A robot's body rests on two coil springs, and each spring's seat has to stand above a chassis rail. This part fills that height: 92 mm from the rail's floor to the underside of the seat. The rail's floor is 4 mm thick with a 9 mm hole, through which an M8 screw comes up 16 mm into the part. From above, an M8 screw passes the seat's 9 mm bore and enters 18 mm.

The rail's web stands 12 mm from the axis. Load is 2,000 N down with shock, and 500 N of pull on the upper screw. It is outdoors, close to the ground. 48 a year.

This is a plain strut with a thread in each end, so I take 16 mm bright bar in free-cutting steel, face it to 92 mm and tap both ends. The drawn surface needs no turning, and blackening gives it some protection.

A 16 mm bar leaves 4 mm of metal round an M8 thread and 4 mm of air to the rail's web. At the threaded ends 2,000 N gives about 13 MPa. On the ring that touches the seat, between its 9 mm bore and the post's chamfer, it gives about 18 MPa. Strength is no issue; the screws set the diameter.

Both threads are 20 mm deep, which takes the 18 mm screw with 2 mm to spare, and the drill goes 3.75 mm further for the tap's lead. More than 40 mm stays solid between them. Both ends are alike, so it can't be fitted upside down. Edges have 0.5 mm chamfers.

The part in CadQuery (millimetres):

```python
"""Spring post."""

import cadquery as cq

RAIL_T = 4
RAIL_Z = 90
SPRING_SEAT = 190
SPRING_SEAT_T = 4
SPRING_POST_D = 16
PITCH = {1.6: 0.35, 2: 0.4, 2.5: 0.45, 3: 0.5, 4: 0.7, 5: 0.8, 6: 1, 8: 1.25, 10: 1.5, 12: 1.5}  # M12 is fine


def tapped(body, face, d, depth):
    """Blind threads, drilled three pitches deeper."""
    return body.faces(face).workplane().cboreHole(round(d - PITCH[d], 2), d, depth, depth + 3 * PITCH[d])


high = SPRING_SEAT - SPRING_SEAT_T - RAIL_Z - RAIL_T
post = cq.Workplane("XY").circle(SPRING_POST_D / 2).extrude(high).faces("<Z or >Z").edges().chamfer(0.5)
post = tapped(post, ">Z", 8, 20)
post = tapped(post, "<Z", 8, 20)

result = post
```
